Two air passages in a prosthetic knee's cylinder each need a seat for a one-way ball; that makes 600 seats a year. The air comes in from outside through the seat.

Take the floor of the hole as zero and its mouth as 11 mm. The hole is 4.5 mm wide up to about 5 mm. A cone then opens it to 5.3 mm at 5.7 mm; above that it is 5.5 mm wide, and it has an M6 x 0.5 thread from 6.5 mm to the mouth. A light spring on the floor presses a 4 mm steel ball outward with only 60 mN. The ball needs room to lift off the seat.

A filter disc of 4 mm diameter and 1.5 mm thickness must sit at the mouth, flush with it. The fitter's tool is a 2.5 mm hexagon key. The thread gets a liquid sealant. The surrounding block is anodised aluminium.

With so weak a spring the ball seals only on a clean, round edge. Free-cutting brass gives that edge straight from the lathe and doesn't rust in damp air.

The seat is to fill the hole from 5.6 mm to the mouth. A 2.6 mm bore runs through it, and the ball rests on the bore's inner rim. The ball's lowest point is then about 2 mm above the floor, so it has room to lift against the spring.

The nose is 5.3 mm wide, below the thread, so it enters first. A short cone leads to 3.8 mm of full M6 x 0.5 thread. A sharp corner on the nose would meet the hole's cone at 5.7 mm, and the seat and its filter would stand 0.1 mm proud of the mouth. That outer corner therefore has a chamfer of 0.2 mm at 45 degrees, which clears the cone.

The hexagon lies below the filter's pocket. The seat is screwed in with the key, and the filter is pressed in afterwards. Its pocket is 3.9 mm wide for a 4 mm disc, so it holds without glue.

The model, in CadQuery:

```python
"""Check seat."""

import math

import cadquery as cq

VALVE_DEPTH = 11
VALVE_THREAD = 6
VALVE_PITCH = 0.5
FILTER_SEAT = 3.9
FILTER_T = 1.5
KEY_AF = 2.5
KEY_PILOT = 2.6
KEY_DEPTH = 2.5
SEAT_Z = 5.6
NOSE_CHAMFER = 0.2  # clears the cone in the hole, so that the seat goes in flush

VALVE_CORE = VALVE_THREAD - VALVE_PITCH
VALVE_HEAD = [(VALVE_CORE / 2 - 0.1, 6.9), (VALVE_THREAD / 2, 7.2), (VALVE_THREAD / 2, VALVE_DEPTH)]
VALVE_SEAT_PROFILE = [(VALVE_HEAD[0][0] - NOSE_CHAMFER, SEAT_Z), (VALVE_HEAD[0][0], SEAT_Z + NOSE_CHAMFER), *VALVE_HEAD]


def key_socket(z, across_flats=KEY_AF):
    return cq.Workplane("XY").workplane(offset=z).polygon(6, across_flats / math.cos(math.pi / 6))


bore = KEY_PILOT / 2
seat = (
    cq.Workplane("XZ")
    .polyline([(bore, SEAT_Z), *VALVE_SEAT_PROFILE, (bore, VALVE_DEPTH)])
    .close()
    .revolve(360, (0, 0, 0), (0, 1, 0))
    .cut(key_socket(VALVE_DEPTH - FILTER_T).extrude(-KEY_DEPTH))
    .cut(cq.Workplane("XY").workplane(offset=VALVE_DEPTH).circle(FILTER_SEAT / 2).extrude(-FILTER_T))
)

result = seat
```
